Close off the rear bearing of an alternator. The ball bearing, 90 mm outside, sits in a 90 mm bore that runs straight through a cast end shield. The shield's machined face is the datum, and the bearing's outer ring lies 7 mm inside it. Round the bore the face is 128 mm across, with four M6 threads on a 108 mm circle.

The shaft is located at the engine's end and grows with heat, so the bearing must be free to move 1 to 3 mm toward the cap. It must never push on it, or the engine's crankshaft takes the load. If the bearing wanders further, the cap has to catch its outer ring only. The bearing is sealed and the air is dusty. 1,200 a year.

The cap carries no running load, so its accuracy matters more than its strength. All its working faces are round, and at this volume a slice of S235 bar turned in two chuckings beats a casting that would need the same turning.

The flange is 126 mm across and 4 thick, just inside the shield's 128 mm face. Four 6.6 mm holes on 108 take the M6 bolts.

A spigot of 89.9 mm centres it in the 90 mm bore. It reaches 5 mm in, and with the bearing 7 mm deep that leaves 2 mm of float, the middle of what is asked. The spigot is hollowed to 78 mm, so only a rim 5 mm wide could ever touch, and it would meet the outer ring and miss the seal and the shaft's end.

CAD program (build123d, mm):

```python
"""Bearing cap. Its spigot stands clear of the bearing, so that the crankshaft takes no end load."""

import math
from build123d import *

X = Vector(1, 0, 0)
Y = Vector(0, 1, 0)
STANDING = (Align.CENTER, Align.CENTER, Align.MIN)
CUT = Mode.SUBTRACT
ENGINE_X, CRANK_Z = 390, 900
SAE_X = 620  # rear face of the engine's flywheel housing; places along the shaft are measured from it
ADAPTER_L = 140
PILOT_PLAY = 0.1
BARREL_L = 400
SHIELD_AT = ADAPTER_L + BARREL_L
SHIELD_L = 170
BEARING_AT, BEARING, END_FLOAT = 680, (40, 90, 23), 2  # 6308; it floats in a through bore, this far from the cap
CAP_D, CAP_T, CAP_REACH = 126, 4, SHIELD_AT + SHIELD_L - BEARING_AT - BEARING[2] - END_FLOAT


def seat(at, out, along=None):
    """A place whose z points along out, and whose x along along."""
    return Plane(origin=at, x_dir=along, z_dir=out).location


def on_shaft(s):
    return seat((ENGINE_X + SAE_X + s, 0, CRANK_Z), X, Y)


def ring_of(place, circle, count, start=0):
    return [place * Rot(0, 0, start + 360 * k / count) * Pos(circle / 2, 0, 0) for k in range(count)]


CAP_BOLTS = ring_of(on_shaft(SHIELD_AT + SHIELD_L + CAP_T), 108, 4, 45)


def profile(corners):
    """A face from corners (x, y), or (x, y, radius) where one is rounded."""
    points, runs = [Vector(c[0], c[1]) for c in corners], []
    for k, (p, c) in enumerate(zip(points, corners)):
        if len(c) < 3:
            runs.append([p])
            continue
        a, b = (points[k - 1] - p).normalized(), (points[(k + 1) % len(points)] - p).normalized()
        half = math.radians(a.get_angle(b)) / 2
        runs.append([p + a * (c[2] / math.tan(half)), p + (a + b).normalized() * (c[2] / math.sin(half) - c[2]), p + b * (c[2] / math.tan(half))])
    edges = []
    for run, after in zip(runs, runs[1:] + runs[:1]):
        if len(run) > 1:
            edges.append(Edge.make_three_point_arc(*run))
        if (after[0] - run[-1]).length > 1e-6:
            edges.append(Edge.make_line(run[-1], after[0]))
    return Face(Wire(edges))


def turned(corners, mode=Mode.ADD):
    """A section of (radius, z) revolved about z."""
    revolve(Plane.XZ * profile(corners), Axis.Z, mode=mode)


def holes(place, fasteners, d, depth=12):
    """Holes in the piece that stands at place, under the fasteners' heads."""
    with Locations(*[place.inverse() * p * Pos(0, 0, -depth) for p in fasteners]):
        Cylinder(d / 2, depth, align=STANDING, mode=CUT)


CAP_RECESS = BEARING[1] - 12

r = (BEARING[1] - PILOT_PLAY) / 2
with BuildPart() as part:
    turned([(0, 0), (CAP_RECESS / 2, 0), (CAP_RECESS / 2, -CAP_REACH), (r - 1, -CAP_REACH), (r, 1 - CAP_REACH), (r, 0), (CAP_D / 2, 0), (CAP_D / 2, CAP_T - 1), (CAP_D / 2 - 1, CAP_T), (0, CAP_T)])
    holes(on_shaft(SHIELD_AT + SHIELD_L), CAP_BOLTS, 6.6)

result = part.part
```
